- The floor of a drawer that carries a machine's air regulator, valve block and two circuit boards, and comes out at the front for service.
- Datum: middle of the drawer's front edge; x across, y toward the back.
- It slides on two bars, each 25 wide, at x ±45, from y 10 to 610. Nothing may stand out below.
- It passes an opening 150 wide. A 2 mm steel front plate closes that and pulls the drawer.
- Regulator: two M4 screws at x ±60, y 60. Valve block: two M4 at x 0, y 112 and 288. Their feet are 3 thick.
- Boards: M3 screws on 80 x 50, centred at y 380 and 470, on spacers 6 high.
- Load: about 3 kg, and the pull of a hand.
- Number: 12 a year.

Screws from above must hold in the plate without coming out below, because several of them sit over the slide bars. That settles the thickness. In 6 mm of S235 an M4 x 8 through a 3 mm foot goes 5 deep, and an M3 x 12 through board and spacer goes 4.4 deep. Both hold well in steel and stop short of the underside. A thin sheet would need nuts, which would catch on the bars.

The plate is 140 wide, 5 clear of the opening on each side, and 550 long, which leaves 50 behind the last board. It weighs 3.6 kg.

It is cut by laser, drilled and tapped, with no bends. The front plate is welded to its front edge, so the drawer comes out as one rigid piece. The laser only marks the holes, for the M3 core of 2.5 is less than half the plate's thickness, too small to cut cleanly. They are then drilled, 3.3 for M4 and 2.5 for M3, tapped, and kept free of paint.

The model, in CadQuery:

```python
"""Air panel. The floor of the drawer: carries regulator, valves and two boards.

The middle of its front edge, the brief's datum, lies here at x 225, y -350; its underside is at z 27.
"""

import cadquery as cq

SKIN = 2
UNIT = (650, 700, 415)
UNIT_RUNNER = 25
DRAWER_Z = SKIN + UNIT_RUNNER
DRAWER_X, AIR_PANEL = 225, (140, (-UNIT[1] / 2, 200), 6)
REGULATOR_Y = -290
VALVES_Y = -150
UNIT_BOARD_YS = (30, 120)
REGULATOR_EAR = 60
VALVES_EAR = 88
PANEL_TOP = DRAWER_Z + AIR_PANEL[2]
BOARD_HOLES = (80, 50)
SIDES = (-1, 1)


def corners(a, b, at=(0, 0)):
    return [(at[0] + s * a / 2, at[1] + t * b / 2) for s in SIDES for t in SIDES]


AIR_SCREWS = [(DRAWER_X + s * REGULATOR_EAR, REGULATOR_Y) for s in SIDES] + [(DRAWER_X, VALVES_Y + s * VALVES_EAR) for s in SIDES]

width, ys, t = AIR_PANEL

result = (
    cq.Workplane("XY", origin=(DRAWER_X, ys[0], DRAWER_Z))
    .box(width, ys[1] - ys[0], t, centered=(True, False, False))
    .copyWorkplane(cq.Workplane("XY", origin=(0, 0, PANEL_TOP)))
    .pushPoints(AIR_SCREWS)
    .hole(4)
    .pushPoints([at for y in UNIT_BOARD_YS for at in corners(*BOARD_HOLES, (DRAWER_X, y))])
    .hole(3)
)
```
